Each of the five pin chambers of a padlock opens at the body's narrow edge and has to be closed for good once pins and spring are in.

- Chamber: a plain 2.5 mm bore, 16.3 mm long from the plug's bore to the edge.
- It holds a key pin and driver, 10 mm long together, and a spring that is 3.6 mm long when solid. This stack must not fit wholly into what the cap leaves of the chamber, or a comb could free the plug.
- In normal use the driver's outer end comes to 9.4 mm from the edge. The spring must not go solid there.
- Spring force is below 1 N.
- The body is brass and already brushed. The outer face ends flush with it and gets no finishing afterwards.
- Rain wets it.
- One million a year.

At a million a year this should be one plain turned piece with no separate fastener. Brass C360 matches the body in colour and does not corrode against it.

The length follows from the stack. To keep 13.6 mm from fitting, the cap must fill more than 16.3 − 13.6 = 2.7 mm. To spare the spring it must stay under 9.4 − 3.6 = 5.8 mm. At 4 mm it leaves 12.3 mm of chamber and keeps room on both sides.

The diameter is 2.54 mm, an interference of 0.04 mm in the bore. The cap is knurled over its length to grip. A 0.2 mm chamfer on the inner end starts it straight.

The outer end is left square and faced, since it shows. There is no shoulder in the bore, so a flat ram that stops on the body's edge must set the cap flush.

The model, in CadQuery:

```python
"""Chamber cap, inner end at z = 0; its knurl is drawn plain, at the diameter over the crests."""

import cadquery as cq

CHAMBER_D = 2.5
TIGHT, LEAD_IN = 0.04, 0.2
CAP_L = 4
bore = CHAMBER_D
length = CAP_L

result = (
    cq.Workplane("XY")
    .circle((bore + TIGHT) / 2)
    .extrude(length)
    .faces("<Z")
    .edges()
    .chamfer(LEAD_IN)
)
```
